- Forms the outer side of a hollow frame that stands out from a cabinet's front, round the operator's opening.
- Datum: the frame's centre.
- Its front is a flat steel ring, 926 wide and 1,250 mm high outside, with corners of radius 170.
- The ring's back is 67.7 mm ahead of the cabinet's flat front, which this side must meet.
- Brackets inside the frame hang the whole of it, about 20 kg, on the cabinet. They are fixed to this side at the top and the bottom, 240 mm left and right of the centre.
- Operators lean on it and trolleys brush past; coolant splashes.
- 100 frames a year.

The side is one constant section round a rounded rectangle, so it can be strip. I laser-cut it 67.7 mm wide from 2.28 mm DC01 and roll the corners to an outer radius of 170, flush with the ring's edge for a clean weld.

Two equal halves make the round. Each is a C with a full upright and half of the top and bottom, 2,027 mm of strip, which comes out of a 2,500 mm sheet. The joints then lie at the middle of top and bottom. The brackets are 240 mm from there, on plain flat metal, clear of the seams and of the bends, which begin at 293. Four brackets carry about 50 N each, which 2.28 mm sheet bears easily; the gauge serves more against knocks.

CAD program (FreeCAD, mm):

```python
"""Surround outer band."""

import math

import FreeCAD as App
import Part
from FreeCAD import Vector

SKIN = 2.28
SURROUND = (926, 1250, 170)
SURROUND_DEEP = 70


def outline(w, h, r):
    """The edges of a rounded rectangle's +x half, from bottom to top."""
    x, y = w / 2, h / 2
    d = r * (1 - math.cos(math.pi / 4))
    return [
        Part.LineSegment(Vector(0, -y, 0), Vector(x - r, -y, 0)).toShape(),
        Part.Arc(Vector(x - r, -y, 0), Vector(x - d, -y + d, 0), Vector(x, -y + r, 0)).toShape(),
        Part.LineSegment(Vector(x, -y + r, 0), Vector(x, y - r, 0)).toShape(),
        Part.Arc(Vector(x, y - r, 0), Vector(x - d, y - d, 0), Vector(x - r, y, 0)).toShape(),
        Part.LineSegment(Vector(x - r, y, 0), Vector(0, y, 0)).toShape(),
    ]


def band(frame):
    """The section of a rolled band behind a boxed frame's outer edge: one half of it."""
    w, h, r = frame
    outer = outline(w, h, r)
    inner = outline(w - 2 * SKIN, h - 2 * SKIN, r - SKIN)
    top = Part.LineSegment(Vector(0, h / 2, 0), Vector(0, h / 2 - SKIN, 0)).toShape()
    bottom = Part.LineSegment(Vector(0, -h / 2 + SKIN, 0), Vector(0, -h / 2, 0)).toShape()
    return Part.Face(Part.Wire(outer + [top] + inner[::-1] + [bottom]))


depth = SURROUND_DEEP - SKIN
strip = band(SURROUND).extrude(Vector(0, 0, depth))
strip.translate(Vector(0, 0, -depth / 2))

result = strip
Part.show(result)
```
